- One of two upright supports by which lift arms carry a mower's floating cutter deck and push it along.
- Datum: the pivot, 185 mm above the deck's flat top.
- Pivot: a flanged plastic bush, 16 mm outside and 8 mm long under its 22 mm flange, pressed in. Both hangers' bushes must be in line.
- A strap 20 mm high and 8 mm thick from the hanger behind is welded to this part's rear edge, 30 to 50 mm above the deck.
- The rear pivots slide fore and aft, so the two front hangers take all the push. With a corner of the deck against a stump, nearly all of the tracks' 2.9 kN pull can come to this part, level, at the pivot.
- Wet grass and vibration. 80 a year.

A level push 185 mm above the deck wants to tip this part over, so it needs a long foot and a small head. I cut a tall triangle from 8 mm S235 by laser. The thickness equals the bush's length, so the bush is held over its whole barrel.

The foot is 95 mm long, from 55 mm ahead of the pivot to 40 mm behind it. The eye has a 17 mm radius, which leaves 9 mm of steel round the 16 mm bore.

A tapered window leaves two legs, about 15 mm wide at the top and 20 mm at the bottom. At the window's widest point the push makes 2,900 × 144 = 418 N m. The legs stand about 62 mm apart there, so each carries 6.7 kN on 158 mm²: about 43 MPa, which leaves room for some bending in the legs. The rear leg also gives the strap solid steel to be welded to.

Welding pulls the plates a little, so the bores are drilled and reamed in line afterwards.

The model, in CadQuery:

```python
"""Front hanger. ."""

from math import acos, asin, atan2, cos, degrees, hypot, radians, sin
import cadquery as cq

DECK_TOP = 205
CUT_HEIGHT = 110
CUT_RANGE = (30, 130)
ROCK_Z = 360
ARM = 150
ARM_T = 8
EYE_R = 17
ARM_ANGLE = degrees(asin((CUT_HEIGHT - sum(CUT_RANGE) / 2) / ARM))
PIN_Z = ROCK_Z + ARM * sin(radians(ARM_ANGLE))
BUSH_D = 16
HANGER_FEET = ((-55, 40), (-257, -182))


def belt_line(circles):
    """The straights of a taut loop round circles (u, v, radius), listed anticlockwise: start, end and outward angle of each."""
    runs = []
    for (u0, v0, r0), (u1, v1, r1) in zip(circles, circles[1:] + circles[:1]):
        out = atan2(v1 - v0, u1 - u0) - acos((r0 - r1) / hypot(u1 - u0, v1 - v0))
        runs.append(((u0 + r0 * cos(out), v0 + r0 * sin(out)), (u1 + r1 * cos(out), v1 + r1 * sin(out)), out))
    return runs


def hull(circles, plane="XY"):
    """The outline round circles (u, v, radius), listed anticlockwise; a radius of 0 is a sharp corner."""
    runs = belt_line(circles)
    outline = cq.Workplane(plane).moveTo(*runs[0][0])
    for (_, end, _), (following, _, _), (_, _, radius) in zip(runs, runs[1:] + runs[:1], circles[1:] + circles[:1]):
        outline = outline.lineTo(*end)
        if radius:
            outline = outline.tangentArcPoint(following, relative=False)
    return outline.close()


feet = HANGER_FEET[0]
window = 21

plate = hull([(feet[0], DECK_TOP - PIN_Z, 0), (feet[1], DECK_TOP - PIN_Z, 0), (0, 0, EYE_R)], "YZ").extrude(ARM_T / 2, both=True)
plate = plate.cut(cq.Workplane("YZ").circle(BUSH_D / 2).extrude(ARM_T, both=True))
plate = plate.cut(
    hull(
        [(sum(feet) * 0.39, (DECK_TOP - PIN_Z) * 0.78, window), (sum(feet) * 0.08, (DECK_TOP - PIN_Z) * 0.16, 7)],
        "YZ",
    ).extrude(ARM_T, both=True)
)

result = plate
```
